Each side of a field rover carries a battery pack 127 mm long, 112 mm high and 62 mm deep, weighing 1.4 kg. It stands with its back to a vertical 2 mm plate. Design what it stands on. The pack must stay put by itself while a separate strap is closed over it, and lift out by hand. It rests on foam that is 2 mm thick when loaded. From the pack's centre, the plate offers M3 threads 70 mm below, at 45 mm to each side and in the middle; the middle one also takes the strap's eyelet. Allow for jolts of three times gravity, in dust and damp. Four a year.

A shelf folded from one sheet holds the pack on three sides, and the plate is the fourth. A flange 22 mm high lies on the plate and takes the three screws. The floor reaches out 62.5 mm, then a 16 mm lip turns up in front. Tabs of the same height at both ends leave 128 mm for the 127 mm pack. To remove it, one lifts it over the lip and pulls it out.

Three times the pack's weight is 41 N, acting 31 mm from the plate. That is 1.3 N m on a flange 112 mm wide, less three 3.4 mm holes, and 1.5 mm thick, or 34 MPa. 5052-H32 carries it easily and folds to a tight 1.5 mm inside radius without cracking. The end tabs stop short of the front and back bends, so each fold is free. Laser cutting and bending need no tool of their own for four pieces.

The model, in FreeCAD:

```python
"""Battery tray. A shelf with a lip and two end tabs, on which the pack stands by itself; y is up, z outward."""

import FreeCAD as App
import Part
from FreeCAD import Vector

BATTERY = (127, 112, 62)
TRAY_T = 1.5
TRAY_FLANGE = 22
TRAY_TAB = 16
TRAY_ROOM = (BATTERY[0] + 1, BATTERY[1] + 4, BATTERY[2] + .5)
TRAY_BOLTS = [(-45, -70), (45, -70)]
STRAP_BOLTS = [(0, -70), (0, 70)]
CLEAR = {2: 2.4, 2.5: 2.7, 3: 3.4, 4: 4.5, 5: 5.5}


def drill(shape, places, d, depth):
    """Holes that enter against each place's z."""
    return shape.cut([Part.makeCylinder(d / 2, depth, Vector(x, y, z - depth)) for x, y, z in places])


def both_sides(half):
    return [*half, *((-a, b) for a, b in half[::-1])]


def bent_strip(points, t, radius, normal):
    """The section of a bent sheet, from the corners of its middle line; all bends are square."""
    sides, starts, ends = [], [], []
    for shift in (t / 2, -t / 2):
        side = []
        start = points[0] + normal.cross((points[1] - points[0]).normalize()) * shift
        starts.append(start)
        for before, corner, after in zip(points, points[1:], points[2:]):
            back = (before - corner).normalize()
            ahead = (after - corner).normalize()
            centre = corner + (back + ahead) * (radius + t / 2)
            # t / 2 less on the inside of the bend, t / 2 more on the outside
            r = radius + t / 2 + normal.cross(back).dot(ahead) * shift
            first, last = centre - ahead * r, centre - back * r
            middle = centre - (back + ahead).normalize() * r
            side.append(Part.LineSegment(start, first).toShape())
            side.append(Part.Arc(first, middle, last).toShape())
            start = last
        end = points[-1] + normal.cross((points[-1] - points[-2]).normalize()) * shift
        side.append(Part.LineSegment(start, end).toShape())
        ends.append(end)
        sides.append(side)
    near = Part.LineSegment(*starts).toShape()
    far = Part.LineSegment(*ends).toShape()
    return Part.Face(Part.Wire([*sides[0], far, *sides[1][::-1], near]))


(long, high, deep), t = TRAY_ROOM, TRAY_T
floor, rim = -high / 2 - t / 2, TRAY_TAB - high / 2

shelf_points = [(-high / 2 - TRAY_FLANGE, t / 2), (floor, t / 2), (floor, deep + t / 2), (rim, deep + t / 2)]
shelf = bent_strip([Vector(8 - long / 2, y, z) for y, z in shelf_points], t, t, Vector(1, 0, 0))
shelf = shelf.extrude(Vector(long - 16, 0, 0))

tab_points = both_sides([(long / 2 + t / 2, rim), (long / 2 + t / 2, floor)])
tabs = bent_strip([Vector(x, y, 10) for x, y in tab_points], t, t, Vector(0, 0, 1))
tabs = tabs.extrude(Vector(0, 0, deep - 20))

tray = shelf.fuse(tabs).removeSplitter()
tray = drill(tray, [(*at, t) for at in TRAY_BOLTS + STRAP_BOLTS[:1]], CLEAR[3], t)

result = tray
Part.show(result)
```
